A robotic mower's electronics tub is closed by a screwed cover, and this part must keep out rain and hose splash along the joint, outdoors for years and through repeated openings. The tub's rim has a groove 4 mm wide and 4 mm deep whose inner edge follows a six-cornered outline, in mm from the nose and the centre line: (56, ±92) and (114, ±148) with 20 mm corner radii, and (545, ±148) with 18 mm. A tongue on the cover, 2.2 mm wide and centred in the groove, enters it by 1.7 mm when the 14 screws, up to 184 mm apart, are tight; 20,000 are needed a year.

The closed joint leaves 2.3 mm between tongue and groove floor. I make the seal 3 mm high, so it is squeezed by 0.7 mm, or 23%. Silicone keeps its spring outdoors and is soft enough not to bow the cover between distant screws.

Rubber changes shape but not volume, so it needs somewhere to go. The foot is 3.4 mm wide, which leaves about 0.3 mm to each groove wall. Above 2 mm the section narrows to 1.6 mm under the tongue. Its area is about 9 mm2, against about 12 mm2 in the closed groove.

It is pressed as one closed ring, already in the groove's outline. A cord cut to length would need a glued joint somewhere in its 1.5 m, and would have to be coaxed round the corners. The ring drops in by hand with its narrow side up.

The model, in CadQuery:

```python
"""Cover seal."""

import cadquery as cq

TUB_Y, TUB_TAIL = 148, 545
TUB = [(56, -92), (114, -TUB_Y), (TUB_TAIL, -TUB_Y), (TUB_TAIL, TUB_Y), (114, TUB_Y), (56, 92)]

tub = cq.Workplane("XY").polyline(TUB).close().val()
tub = tub.fillet2D(20, [v for v in tub.Vertices() if v.X < 200])
tub = tub.fillet2D(18, [v for v in tub.Vertices() if v.X > TUB_TAIL - 0.01 and abs(v.Y) > TUB_Y - 0.01])


def flared(rows):
    """A solid around the tub's outline, through rows of height and distance out from the tub's wall."""
    wires = [tub.offset2D(out)[0].translate(cq.Vector(0, 0, z)) for z, out in rows]
    return cq.Workplane(obj=cq.Solid.makeLoft(wires, True))


# height, and distance out from the tub's wall
outside = flared(((0, 3.7), (2, 3.65), (3, 2.8)))
inside = flared(((-1, 0.27), (2, 0.35), (3.5, 1.6)))

result = outside.cut(inside)
```
